When an inkjet head parks, its carriage pushes a sled that lifts a rubber cap onto it. This part guides the sled and catches ink. Datum: the cap's seat when raised; x toward the parked end, z up.

- It stands on a steel plate at z -15.6, with 2.3 mm screw holes at (-52, -20) and (0, -46), and a 16 mm opening at (-6, 0).
- The sled's sides are at y ±18. Four 3 mm pins, pushed in after the sled, reach y ±22 at x -12 and 32, z -4.7. From there they go back 12 mm and down 1.5, and must stay captive.
- Stop the sled's end face at x 38, z -2.5 to 0, against 9 N.
- Seat a return spring, 6.5 mm across, at x 14, y 9.8, z -8.5; it extends toward -x.
- A 3 mm tube hangs from the sled at (0, 0).
- Carry a rubber wiper at x -38: slot 1.8 x 35.8, 4 deep, seat at z -5.
- 3,000 a year.

Everything here gets wet with ink, which polypropylene resists, and a moulding can combine tray, guides and seats.

The tray measures 88 x 78 mm, with 2 mm walls and 5 mm of depth. The tube needs a slot through the floor, 5.2 mm wide and long enough for the 12 mm stroke; a collar as high as the rim keeps ink from running out there. Two flat ears outside the rim take the screws, so no screw hole leaks.

Four upright walls, 2.5 mm thick and 0.3 mm off the sled's sides, carry the cam slots. Each slot is 3.2 mm high for the 3 mm pins and rises 1.5 mm over the stroke. The slots are closed all round, so the sled cannot lift out; slides in the mould form them from both sides.

A block at x 38 takes the carriage's push. A cradle holds the spring at its sides, and a rib 36 mm long, 1.85 mm thick at its crest, grips the wiper's slot.

CAD program (CadQuery, mm):

```python
"""Drip pan. The pan under the carriage's home, whose cam slots hold the sled captive. Its origin is the raised cap's seat."""

import math
import cadquery as cq

WALL = 2.5
DRAFT = 0.6
CHASSIS_Z = 105.5
PRINT_Z = 124
HEAD_GAP = 1.5
PAN_SCREWS = [(-52, -20), (0, -46)]

CLEARANCE = {2.2: 2.6, 2.5: 2.9, 2.9: 3.4, 3: 3.4, 4.8: 5.3}
CAP_H, CAP_SQUEEZE, CAP_RUN, CAP_RISE = 5, 0.6, 12, 1.5
CAP_Z = PRINT_Z + HEAD_GAP + CAP_SQUEEZE - CAP_H
SLED_END = 38
CAM_Y = 18.3
CAP_PINS = [(x, -4.7) for x in (-12, 32)]
CAP_PIN_D = 3
CAM_PLAY = 0.2
CAP_SPRING, CAP_SPRING_X = (9.8, -8.5), (2, 14)  # y, z; its two seats
WIPER_X = -38
WIPER_W = 40
WIPER_SEAT = -5


def pad(centre, w, h, start, end, draft, r=0):
    """A rectangular block from start to end, which narrows toward its end by the draft."""
    by = (end - start) * math.tan(math.radians(draft))
    first, last = cq.Sketch().rect(w, h), cq.Sketch().rect(w - 2 * by, h - 2 * by)
    if r:
        first = first.vertices().fillet(r).reset()
        last = last.vertices().fillet(r - by).reset()
    return (
        cq.Workplane("XY", origin=(*centre, start))
        .placeSketch(first, last.moved(cq.Location(cq.Vector(0, 0, end - start))))
        .loft(ruled=True)
    )


def bar(w, start, end, draft):
    """A bar with round ends along the tube's run, which narrows toward its end by the draft."""
    by = (end - start) * math.tan(math.radians(draft))
    return (
        cq.Workplane("XY", origin=(-CAP_RUN / 2, 0, start))
        .slot2D(CAP_RUN + w, w)
        .workplane(offset=end - start)
        .slot2D(CAP_RUN + w - 2 * by, w - 2 * by)
        .loft(ruled=True)
    )


low = CHASSIS_Z - CAP_Z
floor, (y, z), seat = low + 2, CAP_SPRING, CAP_SPRING_X[1]
pan_centre = ((WIPER_X + SLED_END - 4) / 2, 0)
pan_w, pan_h = SLED_END - WIPER_X + 12, 78

drip = pad(pan_centre, pan_w, pan_h, low, low + 7, 1, r=5)
drip = drip.cut(pad(pan_centre, pan_w - 4, pan_h - 4, floor, low + 7, -1, r=3))
drip = drip.union(
    cq.Workplane("XY", origin=(0, 0, low))
    .pushPoints(PAN_SCREWS)
    .rect(14, 16)
    .extrude(floor - low)
    .edges("|Z")
    .fillet(3)
)

for pin in CAP_PINS:
    for side in (1, -1):
        centre = (pin[0] - CAP_RUN / 2, side * (CAM_Y + WALL / 2))
        drip = drip.union(pad(centre, CAP_RUN + 9, WALL, floor, -0.5, 0.5))

# A closed slot, along whose floor one of the sled's pins runs.
run, slot_d = CAP_RUN - CAM_PLAY / 4, CAP_PIN_D + CAM_PLAY
drip = drip.cut(
    cq.Workplane("XZ")
    .pushPoints([(pin[0] - run / 2, pin[1] + CAM_PLAY / 2 - CAP_RISE / 2) for pin in CAP_PINS])
    .slot2D(math.hypot(run, CAP_RISE) + slot_d, slot_d, math.degrees(math.atan2(CAP_RISE, run)))
    .extrude(CAM_Y + 2 * WALL, both=True)
)

drip = drip.union(pad((SLED_END + 1.45, 0), 3.1, 12, floor, -0.5, 0.5))
drip = drip.union(pad((WIPER_X, 0), 2, WIPER_W - 4, floor, WIPER_SEAT, 0.5))
drip = drip.union(pad((seat - 4.5, y), 13, 10, floor, -5, DRAFT))  # cradles the spring
drip = drip.cut(pad((seat - 6, y), 12, 6.9, z - 3.35, -5, -DRAFT))
drip = drip.union(bar(9, floor, floor + 5, 1))  # a collar round the tube's slot
drip = drip.cut(bar(5.2, low, floor + 5, DRAFT))
drip = drip.cut(
    cq.Workplane("XY", origin=(0, 0, low))
    .pushPoints(PAN_SCREWS)
    .circle(CLEARANCE[2.9] / 2)
    .extrude(floor - low)
)

result = drip
```
